This housing is the body of a robot's base or shoulder joint, 8,000 a year, and its datum is the point where the joint's axis (up, toward a lid) crosses the axis of a side port. Along the joint's axis it holds a reducer with an 80 mm pilot, seated at −28 mm by twelve M3 screws on a 74 mm circle, a 24 × 32 × 4 shaft seal just above that seat, a 60 mm stator from −17.7 to −5 mm, and an 85 mm plate that rests at +6 mm on four M3 screws, 36.5 mm out at 90°, 150°, 210° and 270° from the port; a turning seam with a 9 mm rubber ring is centred at −64 mm, and a 90 mm lid closes the top. The port takes the next link's 79 mm spigot, which ends 51.1 mm out in a 0.6 mm chamfer, with ten radial M4 threads and, midway between two of them toward the lid, a 4 mm dowel, all 55.6 mm out, its seam centred 56 mm out, and lets wires through to the plate's port side; the joint sees splashes and up to 83 N m.

At 8,000 a year a die pays, so I cast it in A380 with 1° of draft (0.7° on the bosses) and 0.5 mm of stock on the seats, then bore, drill and powder coat it.

Barrel and port are both 90 mm across and blend smoothly. One 5.5 mm floor carries the reducer below and the stator's sleeve above, so the torque path is short. The shaft's way through that floor is bored to 27 mm and serves as the datum for both ends. The barrel's wall is about 4 mm round the motor, 5 mm round the reducer and 2.5 mm where the plate registers. Behind the port's pocket it is 1.4 mm thinner: 3.6 mm at the reducer, about 2.4 mm at the motor and only 1.1 mm at the register, with no rib behind it at the plate's height.

Four bosses take the plate's screws, and all stand clear of the port, where a window 24 mm wide lets the wires in.

The seat that stops the spigot in the port is 1.5 mm wide, and past the spigot's chamfer 0.9 mm of it bears. For that the cored pocket is 76 mm across at the seat. At 77.2 mm across it would leave a seat 0.9 mm wide, of which only 0.3 mm bears, and a core shifted by as much would take that away on one side.

The rim slants by 20°. It clears the top of the port on one side and drops to 14 mm on the other, which opens the inside to hands and plugs.

The part in build123d (millimetres):

```python
"""Large housing."""

from functools import cache
from math import asin, cos, pi, radians, sin, tan, tau
from build123d import *

PITCH = {2: 0.4, 2.5: 0.45, 3: 0.5, 4: 0.7, 6: 1}
CLEAR = {2: 2.2, 2.5: 2.7, 3: 3.2, 4: 4.3, 6: 6.6}
POINT = 0.3  # length of a drill's point, in diameters
BAND_T = 1.5  # depth of the step that the black ring fills
SLIDE_COLLAR = 0.8
SEAT_SINK = 0.4  # the socket's seat lies this far behind the shoulder
NECK_SHORT, LEDGE_LAP = 1.2, 0.7  # the neck ends short of the ring's far edge; the housing reaches under it
SEAT_W = 1.5  # width of the seat that a spigot stops on
SEAT_CUTTER = 5.556  # mills the seats of the screw heads in a neck
KEY_PLAY = 0.02
KEY_ROOM = 0.7
PORT_KEY = 180
GEAR_FIT = 0.01
LEAD = 0.4  # lead-in chamfer
STOCK = 0.5  # cast on for machining
DRAFT = 1
STAR_Z = 1.2
THRUST_T = 0.5
DISC_SET = 0.75
PLATE_Z, PLATE_TOP = 6, 13
NIP = 0.15
REAR_Z = PLATE_Z - NIP
STANDOFF = 12
BOARD_T = 1.6
BOARD_Z = PLATE_TOP + STANDOFF
BOARD_TOP = BOARD_Z + BOARD_T
BOSS_THREAD = (6, 8)  # tapped and drilled depth in the bosses
BOSS_ANGLES = (90, 150, 210, 270)
WALL, REGISTER_WALL, SLEEVE_WALL, PORT_FLOOR, BOSS_D, RIB_T = 4, 2.5, 3, 2.6, 6, 2.5
WINDOW_W, WINDOW_TOP = 24, 17
DATUM_GAP = 3  # the shaft's way through the floor is bored so much wider, as the datum of both ends
GUARD_WALL = 1.5


class Module:
    """One size of joint. Its origin is where its axis (z, toward the lid) meets its port's axis (x)."""

    def __init__(self):
        self.r = self.d / 2
        self.step = self.r - BAND_T
        self.seat = -self.band / 2 - SEAT_SINK  # from the middle of a seam
        self.screw_z = self.seat + self.flange / 2
        self.neck_end = self.band / 2 - NECK_SHORT
        self.head_r = self.step - self.sink
        self.key_floor = self.screw_z - self.seam_screw[0] / 2 - KEY_ROOM
        self.face = -self.out + self.seat  # outer face of the output flange
        self.gear_z = self.face + self.flange
        self.skirt = -self.out + self.band / 2 + SLIDE_COLLAR
        self.mouth = -self.out + self.band / 2 - LEDGE_LAP
        self.stack_top = self.stack_z + self.stack
        self.register = self.r - REGISTER_WALL
        self.post_top = BOARD_TOP + self.post
        self.journal = self.steady[1] - GEAR_FIT  # of the wire tube, in its steady bearing
        self.nose = self.rear[1] - 1  # of the motor shaft, in its encoder ring
        self.rear_top = REAR_Z + self.rear[3]
        self.retainer_r = self.star_seat / 2 + 7  # its screws' heads stand clear of the circlip's lugs
        self.disc_rise = self.disc[2] * (1 - DISC_SET)
        self.collar_top = STAR_Z - THRUST_T - self.disc[1] - self.disc_rise
        self.plate_flat = self.pin_r + 1.7  # the wires come up past this flat, outside the brake star
        self.board_flat = self.plate_flat + GUARD_WALL


class Large(Module):
    """The size of base and shoulder."""

    d, out, port, band, rim, slant, post_r = 90, 64, 56, 9, 30.5, 20, 36.5
    spigot, flange, seam_screw, seam_screws, sink, post = 79, 9, (4, 8), 10, 2.3, 15
    gear_d, gear_seat, floor = 80, -28, -22.5
    gear_pcd, gear_screw, gear_screws, gear_start = 74, (3, 25), 12, 15
    stator, stack, stack_z = 60, 12.7, -17.7
    rear, steady = (6704, 20, 27, 4), (6700, 10, 15, 4)
    land, star_seat, seal = 24, 22, (32, 4)
    pin_r, disc = 28, (35, 0.55, 1)


LARGE = Large()
UP, DOWN = (Align.CENTER, Align.CENTER, Align.MIN), (Align.CENTER, Align.CENTER, Align.MAX)
CUT = Mode.SUBTRACT


def turned(section):
    """A half section of (radius, height) points, revolved about z."""
    with BuildPart() as body:
        with BuildSketch(Plane.XZ) as half:
            with BuildLine():
                Polyline(*section, close=True)
            make_face()
        revolve(half.sketch, Axis.Z)
    return body.part


def drafted(r, low, high, angle=DRAFT):
    """A cone of radius r at low, which widens toward high by its draft."""
    return turned([(0, low), (r, low), (r + abs(high - low) * tan(radians(angle)), high), (0, high)])


def polar(r, angle, z=0):
    return (r * cos(radians(angle)), r * sin(radians(angle)), z)


def spread(count, start=0):
    return [start + 360 * k / count for k in range(count)]


def radial(r, angle, z):
    """A place on a round face, with its z pointing outward."""
    return Rot(0, 0, angle) * Pos(r, 0, z) * Rot(0, 90, 0)


def tapped(d, thread, drilled):
    """A blind tapped hole that goes down from the origin."""
    core = d - PITCH[d]
    return turned([(0, 1), (d / 2, 1), (d / 2, -thread), (core / 2, -thread), (core / 2, -drilled), (0, -drilled - POINT * core)])


def seam_angles(j):
    return spread(j.seam_screws, 180 / j.seam_screws)


def socket_line(j):
    """The inside of a socket, from its seat to the neck's end, about the middle of the seam."""
    r = j.spigot / 2
    return [(r - SEAT_W, j.seat), (r, j.seat), (r, j.neck_end - LEAD), (r + LEAD, j.neck_end)]


def neck_line(j):
    return [(j.step, -j.band / 2), (j.step, j.neck_end - LEAD), (j.step - LEAD, j.neck_end)]


@cache
def neck_holes(j, key=0):
    """Clearance holes and head seats round a socket's neck, and at the angle key the slot for the spigot's dowel."""
    d = j.seam_screw[0]
    half = (d + KEY_PLAY) / 2
    flank = [(half, j.key_floor), (half, j.neck_end - LEAD), (half + 2 * LEAD, j.neck_end + LEAD)]
    with BuildPart() as holes:
        with Locations(*[radial(j.head_r, a, j.screw_z) for a in seam_angles(j)]):
            Cylinder(CLEAR[d] / 2, 3, align=DOWN)
        with BuildSketch(Plane.XY.offset(-j.band / 2)):
            with PolarLocations(j.head_r + SEAT_CUTTER / 2, j.seam_screws, seam_angles(j)[0]):
                SlotCenterToCenter(2 * d, SEAT_CUTTER, rotation=90)
        extrude(amount=j.band)
        with BuildSketch(Plane.YZ.rotated((0, 0, key)).offset(j.spigot / 2 - 1)):
            Polygon(*flank, *[(-y, z) for y, z in flank[::-1]], align=None)
        extrude(amount=j.r - j.spigot / 2)
    return holes.part


@cache
def socket_cuts(j):
    """What is machined off a cast port: the neck's outside, its end and the socket."""
    far = j.neck_end + 2
    return turned([(0, j.seat), *socket_line(j)[1:], *neck_line(j)[::-1], (j.r - 0.3, -j.band / 2), (j.r - 0.3, far), (0, far)])


def cast_neck(j):
    return drafted(j.step + STOCK + 0.2, -j.band / 2, j.neck_end + STOCK, -DRAFT)


def rim_plane(j, up=0):
    slant = radians(j.slant)
    return Plane((0, 0, j.rim + up / cos(slant)), (cos(slant), 0, sin(slant)), (-sin(slant), 0, cos(slant)))


def port_seam(j):
    return Pos(j.port, 0, 0) * Rot(0, 90, 0)


@cache
def housing_skin(j):
    """Barrel and port of one diameter, and the lofted blend that runs tangent from one into the other."""
    shoulder = j.port - j.band / 2
    flare = min(shoulder - j.r - 0.5, 6)
    wrap, fullness = radians(84), 0.93

    def rail(around, t):
        c, s = cos(around), sin(around)
        turn = wrap * asin(fullness * c) / asin(fullness)
        lip = Vector(j.r + flare, j.r * c, j.r * s)
        knee = Vector((j.r - lip.Y * sin(turn)) / cos(turn), lip.Y, lip.Z)
        foot = Vector(j.r * cos(turn), j.r * sin(turn), (j.r + flare) * s)
        weights = ((1 - t) ** 2, 2 * (1 + c * c) * t * (1 - t), t * t)
        return (lip * weights[0] + knee * weights[1] + foot * weights[2]) / sum(weights)

    sections = [Wire([Edge.make_spline([rail(k * tau / 72 + pi / 2, i / 10) for k in range(72)], periodic=True, parameters=list(range(73)))]) for i in range(11)]
    blend = Shell.make_loft(sections).faces()[0]
    lip, foot = blend.edges().filter_by(lambda e: e.is_closed).sort_by(SortBy.LENGTH)
    barrel = Solid.make_cylinder(j.r, j.d - j.skirt, Plane((0, 0, j.skirt), (-1, 0, 0), (0, 0, 1)))
    wall = barrel.faces().filter_by(GeomType.CYLINDER)[0].make_holes([Wire([foot])])
    stub = Solid.extrude(Face(Wire([lip])), (shoulder - j.r - flare, 0, 0))
    tee = Solid(Shell([wall, blend, *barrel.faces().filter_by(GeomType.PLANE), *stub.faces().sort_by(Axis.X)[1:]])).fix()
    with BuildPart() as skin:
        add(tee)
        split(bisect_by=rim_plane(j), keep=Keep.BOTTOM)
        add(port_seam(j) * cast_neck(j))
        add(drafted(j.step + STOCK, j.skirt, j.mouth - STOCK, -DRAFT))
    return skin.part


@cache
def motor_room(j):
    """The hollow under the lid, with the stator's sleeve and four bosses standing in it"""
    with BuildPart() as room:
        add(drafted(j.r - WALL, j.floor, j.d))
        fillet(room.edges().sort_by(Axis.Z)[0], 1)
        add(drafted(j.stator / 2 + SLEEVE_WALL, j.stack_top, j.floor - 1), mode=CUT)
        with BuildSketch(Plane.XY.offset(PLATE_Z + STOCK)) as bosses:
            with Locations(*[Rot(0, 0, a) * Pos(j.r, 0) for a in BOSS_ANGLES]):
                SlotOverall(j.d - j.stator - SLEEVE_WALL, BOSS_D)
        extrude(bosses.sketch, j.floor - PLATE_Z - 2, taper=-0.7 * DRAFT, mode=CUT)
        add(drafted(j.stator / 2 - STOCK, j.stack_z + STOCK, j.stack_top + 1))
        add(drafted(j.stator / 2 - 1.2, j.floor, j.stack_top))
        add(drafted(j.stator / 2 - 1, j.stack_top - 1 - LEAD, j.stack_top, 45))
    return room.part


@cache
def gear_room(j):
    """The cored hollow for the gear unit, and the shaft's way through the floor"""
    with BuildPart() as room:
        add(drafted(j.gear_d / 2 - STOCK - 0.4, j.gear_seat - STOCK, j.mouth - 30))
        add(drafted(j.land / 2 + 1, j.floor, j.gear_seat - 2, 2 * DRAFT))
    return room.part


@cache
def port_room(j):
    """The ribbed pocket in the port, and the window that takes the wires into the barrel"""
    floor, r = 0.45 * j.r, j.spigot / 2 - SEAT_W - j.seat * tan(radians(DRAFT))  # r is at the seam's middle; the draft narrows it to leave SEAT_W at the seat
    along = Rot(0, 90, 0)
    with BuildPart() as room:
        add(along * drafted(r, j.port, floor, -DRAFT))
        add(drafted(max(j.r - WALL + PORT_FLOOR, j.gear_d / 2 + 2), -j.r, j.r, 0), mode=CUT)
        with BuildSketch(Plane.YZ.offset(j.r + 1)) as ribs:
            with PolarLocations(r, 6):
                Rectangle(2 * r - WINDOW_W + 1, RIB_T)
        extrude(ribs.sketch, floor - j.r - 2, taper=-2 * DRAFT, mode=CUT)
        with BuildSketch(Plane.YZ.offset(j.r + 2)) as window:
            with Locations((0, (WINDOW_TOP + j.stack_top - 2) / 2)):
                RectangleRounded(WINDOW_W, WINDOW_TOP - j.stack_top + 2, 5)
        extrude(window.sketch, -10, taper=2 * DRAFT)
        add(along * drafted(j.spigot / 2 - STOCK, j.port + j.seat + STOCK, j.port + 30))
    return room.part


@cache
def housing_casting(j):
    with BuildPart() as casting:
        add(housing_skin(j))
        for room in (motor_room(j), gear_room(j), port_room(j)):
            add(room, mode=CUT)
    return casting.part


def gear_screw_spots(j, z=0):
    return [polar(j.gear_pcd / 2, a, z) for a in spread(j.gear_screws, j.gear_start)]


def boss_spots(j, z=0):
    return [polar(j.post_r, a, z) for a in BOSS_ANGLES]


j = LARGE

gear, seal, stator = j.gear_d / 2, j.seal[0] / 2, j.stator / 2
with BuildPart() as housing:
    add(housing_casting(j))
    add(turned([(0, j.mouth - 2), (j.r - 0.3, j.mouth - 2), (j.r - 0.3, j.skirt), (j.step, j.skirt), (j.step, j.mouth), (gear + LEAD, j.mouth), (gear, j.mouth + LEAD),
                (gear, j.gear_seat), (seal + LEAD, j.gear_seat), (seal, j.gear_seat + LEAD), (seal, j.gear_seat + j.seal[1]), (0, j.gear_seat + j.seal[1])]), mode=CUT)
    add(drafted((j.land + DATUM_GAP) / 2, j.gear_seat, j.floor + 1, 0), mode=CUT)
    add(drafted(stator, j.stack_z, j.stack_top, 0), mode=CUT)
    add(drafted(j.register, PLATE_Z, j.d, 0), mode=CUT)
    with Locations(*gear_screw_spots(j, j.gear_seat)):
        Cylinder(j.gear_screw[0] / 2, j.floor - j.gear_seat + 1.5, align=UP, mode=CUT)
    with Locations(*boss_spots(j, PLATE_Z)):
        add(tapped(3, *BOSS_THREAD), mode=CUT)
    add(port_seam(j) * socket_cuts(j), mode=CUT)
    add(port_seam(j) * neck_holes(j, PORT_KEY), mode=CUT)

result = housing.part
```
